In a toy's battery box, neighbouring AAA cells must be joined in series, which takes 150,000 connecting pieces a year. Each stands against a plastic end wall and touches two cells 11 mm apart, 5.4 mm above the floor. One cell meets it with its 3.7 mm pip; the other presses through a coil spring, 5.5 mm across, that is soldered to the piece and pushes with about 3 N. Upright ribs on the wall, 20.7 mm apart at their necks by the floor and 20.9 mm at the top, form slots 0.5 mm deep under heads that overhang by 0.45 mm. The walls are 10 mm high, open at the top. Up to 1.4 A flows when both motors stall. It must not work loose when cells are changed.

A flat plate does it, because the wall behind takes the spring's push. Stamped from 0.4 mm spring steel, it slides into the 0.5 mm slots from above. Nickel plating gives a clean contact for the pip and lets the coil spring be soldered on.

The plate is 20.5 mm wide over most of its height, 0.1 mm clear of the ribs on each side, and 9.6 mm high. Near the top a small barb on each edge widens it to 20.9 mm. The barbs bite a few hundredths of a millimetre into the plastic ribs, only in the last part of the push, to hold the plate when a cell is pulled out. With so small a bite, that hold is to be tested. The bottom corners are bevelled so that it finds the slots.

With 9.6 x 0.4 = 3.8 mm² of section, 1.4 A is a light load. The outline has no bends or holes, so a simple blanking die makes it.

The model, in build123d:

```python
"""Link contact."""

from build123d import *

CELL_PITCH = 11
CONTACT_T = 0.4
CONTACT_H = 9.6
SLOT_RIB = 1.3


def contact_outline(cells, tag):
    """A contact plate across one or two cells, foot on y = 0; two barbs bite the ribs of its slots."""
    half = (cells * CELL_PITCH - SLOT_RIB) / 2
    side = [(half - 0.5, 0), (half - 0.1, 0.6), (half - 0.1, 5), (half + 0.1, 7), (half + 0.1, 8), (half - 0.2, 8.3), (half - 0.2, CONTACT_H)]
    side += [(1.8, CONTACT_H), (1.8, CONTACT_H + 3.4)] if tag else []
    return side + [(-x, y) for x, y in side[::-1]]


with BuildPart() as part:
    with BuildSketch():
        Polygon(*contact_outline(2, False), align=None)
    extrude(amount=CONTACT_T)

result = part.part
```
